On a linear axis, a vane on the carriage has to break the light of two slotted sensors, one near each end of travel. Heights count from the pulley axes and widths from the carriage's side, which ends 0.5 mm below the axes. That side has two M3 threads, 13 and 20 mm down. The sensors' jaws stand inboard of the carriage's side, from 1 to 9 mm in, and open outward; their 5 mm gap is centred 10 mm up. Plugs hang down to 13.5 mm up and must be cleared. The light must be broken 1 mm before the carriage meets its buffer and stay broken while the buffer gives 4 mm. When the carriage just meets a buffer, the light there lies beyond the line of the two threads, toward that end of travel: by 1 mm at the drive end and by 3 mm at the far end. The vane moves at 2 m/s and carries no load. Its height must be adjustable by half a millimetre. One goes on each axis, 300 a year.

The vane has to climb past the jaws' open ends and reach back into their gap, which suits a bent strip. It is laser cut from 1.52 mm stainless sheet, 10 mm wide, and bent three times: outward by 7 mm, up, and back in.

The tip reaches 7 mm inboard of the carriage's side, so it enters the jaws by 6 mm and leaves 2 mm to their floor. In the 5 mm gap it has about 1.7 mm above and below, and its top stays 2.7 mm under the plugs.

The last 8 mm are narrowed to 6 mm. That is the 4 mm of buffer squeeze, 1 mm for the early switching and 1 mm to spare, so the light stays covered until the buffer is fully squeezed. Both screws share one slot, 11.4 by 3.4 mm, which lets the flag move 0.7 mm up or down. It is a light vane and will bend if someone pushes on it.

The model, in build123d:

```python
"""Flag. X runs along the travel, away from the drive end, and is counted from the line of the two threads."""

from build123d import *

SIDE_SLOT_Z = 10
PAD_SQUEEZE = 4
FLAG_SCREW_Z = (-13, -20)
FLAG_W, FLAG_T, FLAG_R = 10, 1.52, 1.6
SWITCH_AHEAD = 1  # the flag's tip breaks each light beam this far before the buffer
FLAG_TIP_X, FLAG_TIP_W, FLAG_TIP_L = 1, PAD_SQUEEZE + 2 * SWITCH_AHEAD, 8  # it covers the beam until the pads are fully squeezed
FLAG_BOTTOM, FLAG_KNEE, FLAG_OUT, FLAG_IN = -24, -1.5, 7, 7
FLAG_SLOT_W, FLAG_SLOT_L = 3.4, 11.4


def across(x):
    """A plane across the travel, on which a sketch's x and y are the product's y and z."""
    return Plane.YZ.offset(x)


def flag_line():
    """The middle of the flag's strip (y, z), from the carriage's side."""
    y = -FLAG_T / 2
    return [(y, FLAG_BOTTOM), (y, FLAG_KNEE), (y - FLAG_OUT, FLAG_KNEE), (y - FLAG_OUT, SIDE_SLOT_Z), (FLAG_IN, SIDE_SLOT_Z)]


with BuildPart() as flag:
    with BuildSketch(across(0)):
        with BuildLine():
            FilletPolyline(*flag_line(), radius=FLAG_R + FLAG_T / 2)
        trace(line_width=FLAG_T)
    extrude(amount=FLAG_W / 2, both=True)
    with BuildSketch(Plane.XZ):
        with Locations((0, sum(FLAG_SCREW_Z) / 2)):
            SlotOverall(FLAG_SLOT_L, FLAG_SLOT_W, rotation=90)
    extrude(amount=FLAG_T, mode=Mode.SUBTRACT)
    with BuildSketch(Plane.XY.offset(SIDE_SLOT_Z)):
        with Locations((0, FLAG_IN - FLAG_TIP_L / 2)):
            Rectangle(FLAG_W, FLAG_TIP_L)
        with Locations((FLAG_TIP_X, FLAG_IN - FLAG_TIP_L / 2)):
            Rectangle(FLAG_TIP_W, FLAG_TIP_L, mode=Mode.SUBTRACT)
    extrude(amount=FLAG_T, both=True, mode=Mode.SUBTRACT)

result = flag.part
```
